A steel nut pulls down on a nickel-plated cast aluminium plate with 665 N and is turned on it at 1.36 N m each time the unit is serviced. Please design what goes between them, so that the plate isn't worn.

The nut's shank is 5.4 mm and needs 0.2 mm of play all round. Its head bears on a 7.4 mm circle. The plate has a 5.8 mm hole. Fins stand 5.75 mm from the axis on two sides. The plate's edge is 4.3 mm from the axis on another, and a slight overhang there does no harm.

A flare on the shank, 5.6 mm below the head, stops under the plate, which is 2.7 mm thick here. The nut must still be able to rise by at least 2 mm. Two are used in each unit, 200,000 a year.

A flat steel washer takes the rubbing. Under the nut's head the pressure is 665 / 16.6 mm² = 40 MPa. A 9 mm washer spreads it to about 665 / 37 mm² = 18 MPa on the aluminium and stays 1.25 mm clear of the fins. It overhangs the plate's edge by 0.2 mm.

The hole is 5.8 mm, to match the plate's and keep the shank's play. The thickness is 0.8 mm. With 2.7 mm of plate that leaves the nut 5.6 - 3.5 = 2.1 mm of rise.

It is pierced and blanked from DC01 in one stroke of a compound die, tumbled to take off the burrs, and nickel plated.

CAD program (OpenSCAD, mm):

```openscad
// Washer.

$fn = 96;

shank_hole = 5.8;
washer_d = 9;
washer_t = 0.8;
eps = 0.01;

difference() {
    cylinder(d = washer_d, h = washer_t);
    translate([0, 0, -eps])
        cylinder(d = shank_hole, h = washer_t + 2 * eps);
}
```
